The lifting drive of a gantry robot is bolted to a carriage plate, and its pinion meshes with a rack on the ram. The distance between them can't be known until all is assembled; this part makes up the difference. Heights are from the carriage's datum.

- It lies between the flat carriage plate and the drive bracket's edge, which is 24 mm wide and runs from −170 to +130 mm, with 5 mm corner radii.
- The gap is nominally 3 mm. A thicker part moves the pinion off the rack.
- Four M12 screws cross the gap at −105, −35, 35 and 105 mm, and two 10 mm dowels at ±70 mm.
- The pinion puts up to 9.4 kN along the ram on the joint.
- Backlash must be adjustable in hundredths of a millimetre.
- 40 a year, each fitted to its machine.

Backlash changes by about 0.77 mm for each millimetre of centre distance, so 0.1 mm ground off takes away about 0.08 mm. That suits a surface grinder, and a solid shim can't creep as a stack of foils can.

It is one piece of S235, laser cut over thickness and ground on both faces to what the mesh asks, nominally 3 mm. A single strip, 290 × 24 mm, covers the bracket's whole flat edge between its corner radii. The joint then stays stiff under 9.4 kN, where four loose washers would leave the edge bridging between them.

The M12 screws have 13.5 mm holes. The dowels also pass with clearance, through 11 mm holes: they locate the bracket in the carriage plate, and the shim need only lie flat.

The part in CadQuery (millimetres):

```python
"""Mesh shim. Lies under the Z drive mount's root, and is ground at assembly until the backlash is right.

Built lying flat: x is the height from the carriage's datum, and z the shim's thickness."""

import cadquery as cq

PLATE_T = 24
Z_MOUNT_ROOT = (-170, 130)
Z_MOUNT_SCREW_ZS, Z_MOUNT_DOWEL_ZS = (-105, -35, 35, 105), (-70, 70)
MESH_SHIM_T = 3
CLEAR = {3: 3.4, 4: 4.5, 5: 5.5, 6: 6.6, 8: 9, 10: 11, 12: 13.5, 16: 17.5, 20: 22}
LEAD_IN = 1
CORNER_R = 5

low, high = Z_MOUNT_ROOT
shim = (
    cq.Workplane("XY")
    .center((low + high) / 2, 0)
    .rect(high - low - 2 * CORNER_R, PLATE_T)
    .extrude(MESH_SHIM_T)
    .edges("|Z")
    .fillet(LEAD_IN)
)
screw_holes = (
    cq.Workplane("XY")
    .pushPoints([(x, 0) for x in Z_MOUNT_SCREW_ZS])
    .circle(CLEAR[12] / 2)
    .extrude(MESH_SHIM_T)
)
dowel_holes = (
    cq.Workplane("XY")
    .pushPoints([(x, 0) for x in Z_MOUNT_DOWEL_ZS])
    .circle(CLEAR[10] / 2)
    .extrude(MESH_SHIM_T)
)

result = shim.cut(screw_holes).cut(dowel_holes)
```
